Design the roof over a robot vacuum cleaner's main roller; it carries the roller's drive and floats with it. Datum: x from the body's centre, y rearward from the roller's axis, heights from the floor.

- Roller: 38 mm across, x −81.5 to 74.5, axis 19 up. It comes out downward, once it has slid 5.5 mm off its drive toward the bearing neck.
- It swings 7° up and 2.5° down about an axis at y −41, height 19. The chassis has 4.3 mm slots for this at x −70 and 26.
- Ends: an 8 mm square bearing neck at x −91.8; a 16 mm square gearbox spigot at x 77.5. The gearbox also takes two 2.9 mm screws at x 58 and 70, y −12.5, on faces 45 up.
- A lower guard clips in at x ±54 with 12 mm wide hooks, 26 behind and 31 ahead of the axis.
- Behind, the dust tank's front is at y 33; its soft lip flares from a 71 × 16 mm mouth, centred 31 up, and touches the housing along a frame of about 78 × 24 mm, 19 to 43 up. It must stay sealed throughout the swing.
- A deck 49 up limits the rise. Its front edge, at y 21, is notched back to y 24 across the middle 85 mm.
- 100,000 a year.

The hard demand is a seal that survives the swing. So the rear face is a shield curved about the pivot, at radius 70.3 mm: as the housing floats, the surface under the rubber lip stays where it was. It spans 83 mm and runs from 8.5 to 47 mm height, so the lip does not run off it. The throat through it is 76 × 12 mm. As drawn it misses the demand at the bottom of the swing: at 2.5° down the throat's lower edge sinks from 21.2 to 18.1 mm, about 1 mm below the lip's lower run, and the seal leaks there. Before the part is made, that edge must be raised to 23.4 mm, which leaves the throat 10 mm high, and the thicker floor hollowed from below to 2 mm.

Over the roller lies a half tunnel of 21 mm inside radius, which leaves 2 mm round the blades. It ends at the axis, so the roller drops out below. Notches in its end walls take the upper halves of neck and spigot; the square spigot carries the gearbox's torque.

Two arms reach forward to 4 mm stubs for the slots. Two ribs at the rear meet the deck at 7°. A flange 2 mm thick has windows for the guard's hooks.

ABS, injection moulded: one core forms the tunnel, and a slide the throat and shield.

The part in build123d (millimetres):

```python
"""Brush housing. Here y is measured from the body's centre, so the roller's axis lies at y -21; x and heights are as in the brief."""

import math
from build123d import *

WALL = 2
DRAFT, LEAST_DRAFT = 0.7, 0.55
SHUT_OFF = 3.5  # draft of edges along which a mould's halves pass each other
CORNER, ROOT = 1, 0.5  # inside radii between walls, and at the roots of ribs
HANDS = {"left": 1, "right": -1}
SIDES = tuple(HANDS.values())
PILOT = 2.3
BOSS = 6.2
WAIST = 49  # underside of the deck


def polar(centre, distance, angle):
    return centre[0] + distance * math.cos(math.radians(angle)), centre[1] + distance * math.sin(math.radians(angle))


ROLLER = (-21, 19)
TUNNEL_R, TUNNEL_X, FLANGE_W = 23, (-91.8, 77.5), 29
FLOAT_PIVOT = (-62, 19)
FLOAT = 7
FLOAT_STUB = 4
SADDLES = (-70, 26)
HOOKS = (-54, 54)
HOOK_W = 12
CLASP_FACE = 31
NECK_SQUARE, NECK_L, CASE_SPIGOT = 8, 8, 16  # what lies in the tunnel's end walls: the idle cap's neck, and the gear case's spigot
THROAT_W, THROAT_Z = 76, (21.2, 33.5)
SHIELD_R, SHIELD_X, SHIELD_Z = 70.3, 41.4, (8.5, 47)  # curved about the float's pivot, so that the seal stays on it
FLOAT_STOP_X, FLOAT_STOP_Y = (63, 65), 7.9
SHELF_SCREWS, SHELF_Z = [(58, -33.5), (70, -33.5)], 45
TANK_FRONT = 12


def rect(x0, x1, y0, y1, radius=0):
    with BuildSketch() as sketch:
        with Locations(((x0 + x1) / 2, (y0 + y1) / 2)):
            RectangleRounded(abs(x1 - x0), abs(y1 - y0), radius) if radius else Rectangle(abs(x1 - x0), abs(y1 - y0))
    return sketch.sketch


def centred(at, width, height, radius=0):
    return rect(at[0] - width / 2, at[0] + width / 2, at[1] - height / 2, at[1] + height / 2, radius)


def hull(circles, inset=0):
    """The taut outline round circles given as (centre, radius)."""
    circles = [(c, r - inset) for c, r in circles]
    ring = [max(circles, key=lambda k: Vector(k[0]).dot(Vector(polar((0, 0), 1, a))) + k[1]) for a in range(360)]
    ring = [k for k, before in zip(ring, ring[-1:] + ring) if k != before]
    ways = [math.degrees(math.atan2(b[1] - a[1], b[0] - a[0]) - math.acos((p - q) / math.dist(a, b))) for (a, p), (b, q) in zip(ring, ring[1:] + ring)]
    edges = []
    for (a, p), (b, q), arrive, leave in zip(ring, ring[1:] + ring, ways[-1:] + ways, ways):
        edges.append(Edge.make_three_point_arc(polar(a, p, arrive), polar(a, p, arrive + (leave - arrive) % 360 / 2), polar(a, p, leave)))
        edges.append(Edge.make_line(polar(a, p, leave), polar(b, q, leave)))
    return Sketch([Face(Wire(edges))])


def drafted(sketch, z0, z1, draft=DRAFT, on=Plane.XY):
    """The sketch lies at z0 and narrows by the draft on its way to z1."""
    solid = Part([s for f in sketch.faces() for s in extrude(f, abs(z1 - z0), dir=(0, 0, 1), taper=draft, mode=Mode.PRIVATE).solids()])
    return on.location * Pos(0, 0, z0) * (solid if z1 > z0 else solid.mirror(Plane.XY))


def pad(sketch, z0, z1, draft=DRAFT, on=Plane.XY):
    add(drafted(sketch, z0, z1, draft, on))


def pocket(sketch, z0, z1, draft=DRAFT, on=Plane.XY):
    add(drafted(sketch, z0, z1, draft, on), mode=Mode.SUBTRACT)


def pegs(points, d, z0, z1, draft=DRAFT, on=Plane.XY):
    """Round pegs, d across at z0."""
    end = d / 2 - abs(z1 - z0) * math.tan(math.radians(draft))
    peg = Solid.make_cone(d / 2, end, abs(z1 - z0)) if draft else Solid.make_cylinder(d / 2, abs(z1 - z0))
    return [on.location * Pos(*p, z0) * Rot(180 * (z1 < z0), 0, 0) * peg for p in points]


def posts(points, d, z0, z1, draft=DRAFT, on=Plane.XY):
    add(pegs(points, d, z0, z1, draft, on))


def holes(points, d, z0, z1, draft=0, on=Plane.XY):
    add(pegs(points, d, z0, z1, draft, on), mode=Mode.SUBTRACT)


def roots(builder, radius=ROOT, only=lambda edge: True):
    """Rounds the edges in which the last feature meets the rest."""
    fillet(builder.edges(Select.NEW).filter_by(only), radius)


def pilots(points, d, z0, z1):
    """Cored holes for thread-forming screws, which enter at z0."""
    holes(points, d + 0.06, z0, z1, LEAST_DRAFT)


ACROSS = Plane.YZ  # sketches in (y, z), heights along x
FORWARD = Plane.XZ  # sketches in (x, z), heights toward the front


def tunnel(radius, x0, x1, way):
    """Half of the brush tunnel, above (1) or below (-1) the roller's axis, with drafted ends."""
    ends = drafted(rect(x0, x1, ROLLER[0] - 40, ROLLER[0] + 40), ROLLER[1], ROLLER[1] + way * 30)
    return ends & pegs([ROLLER], 2 * radius, -100, 100, 0, ACROSS)[0]


def tunnel_notches(way):
    """One takes the idle cap's neck, the other the gear case's spigot; their leaning sides close on these near the corners."""
    places = ((TUNNEL_X[0] + NECK_L / 2, NECK_L + 2 * WALL, NECK_SQUARE, 0.6), (TUNNEL_X[1], 3 * WALL, CASE_SPIGOT, 0.8))
    return [drafted(centred((x, ROLLER[0]), length, side + flare), ROLLER[1], ROLLER[1] + way * (side / 2 + 0.05), SHUT_OFF) for x, length, side, flare in places]


def tunnel_room(way, corner=0):
    room = tunnel(TUNNEL_R - WALL, TUNNEL_X[0] + WALL, TUNNEL_X[1] - WALL, way).solid()
    if corner:
        room = room.fillet(corner, room.edges().filter_by(GeomType.LINE, reverse=True))
    add([room, *tunnel_notches(way)], mode=Mode.SUBTRACT)


HOOK_FACE = TUNNEL_R + 3  # from the roller's axis to the rear hooks' outer faces; CLASP_FACE is the front hooks'


def round_pivot(radius):
    return pegs([FLOAT_PIVOT], 2 * radius, -100, 100, 0, ACROSS)[0]


def throat_bore():
    return drafted(rect(-THROAT_W / 2, THROAT_W / 2, *THROAT_Z, 2), -FLOAT_PIVOT[0] - SHIELD_R - 0.1, -ROLLER[0], DRAFT, FORWARD)


y, z = ROLLER
lift, reach = math.radians(FLOAT), FLOAT_STOP_Y - 0.25 - FLOAT_PIVOT[0]
stop = FLOAT_PIVOT[1] + (WAIST - FLOAT_PIVOT[1] - reach * math.sin(lift)) / math.cos(lift)
over_flange = lambda edge: edge.center().Z > z + WALL - ROOT
with BuildPart() as housing:
    add(tunnel(TUNNEL_R, *TUNNEL_X, 1))
    pad(rect(*TUNNEL_X, y - FLANGE_W, y + FLANGE_W), z, z + WALL)
    fillet(housing.edges(Select.NEW).filter_by(Axis.X), CORNER)
    for x in HOOKS:
        pad(rect(x - HOOK_W / 2 - 3.5, x + HOOK_W / 2 + 3.5, y - CLASP_FACE - 3.5, y, 1), z, z + WALL, 0)
    pad(rect(-SHIELD_X, SHIELD_X, y, TANK_FRONT), z, THROAT_Z[1] + WALL)  # the throat
    roots(housing, only=over_flange)
    for front, root, end in ((1.2, THROAT_Z[1] + WALL, SHIELD_Z[1]), (6.2, z, SHIELD_Z[0])):  # the shield above and below it
        pad(rect(-SHIELD_X, SHIELD_X, front, TANK_FRONT), z, end)
        fillet(housing.edges().sort_by_distance((0, front, root))[0], CORNER)
    add(round_pivot(SHIELD_R), mode=Mode.INTERSECT)
    for s in SIDES:  # ribs that meet the deck when the brush has floated up
        pad(rect(*[s * x for x in FLOAT_STOP_X], -6, FLOAT_STOP_Y), z, stop)
        roots(housing, only=lambda edge: over_flange(edge) and edge.bounding_box().size.X < WALL / 2)
    posts(SHELF_SCREWS, BOSS + 0.3, z + 10, SHELF_Z)
    roots(housing)
    for x, way in zip(SADDLES, (1, -1)):  # arms to the float's pivots
        face = x + way * 3.4
        pad(hull([(FLOAT_PIVOT, 3), ((y - FLANGE_W + 2, z + 1), 1), ((y - FLANGE_W + 2, z + 2), 1)]), face, face + way * 3.5, 0, ACROSS)
        posts([FLOAT_PIVOT], FLOAT_STUB, face + way, x - way * 3.5, 0, ACROSS)
    tunnel_room(1, CORNER)
    add(throat_bore(), mode=Mode.SUBTRACT)
    pilots(SHELF_SCREWS, PILOT, SHELF_Z, SHELF_Z - 7.7)
    for x in HOOKS:
        for s, face in zip(SIDES, (HOOK_FACE, CLASP_FACE)):
            pocket(rect(x - HOOK_W / 2 - 0.3, x + HOOK_W / 2 + 0.3, y + s * (HOOK_FACE - 2.3), y + s * (face + 0.1)), z, z + WALL + ROOT, 0)

result = housing.part
```
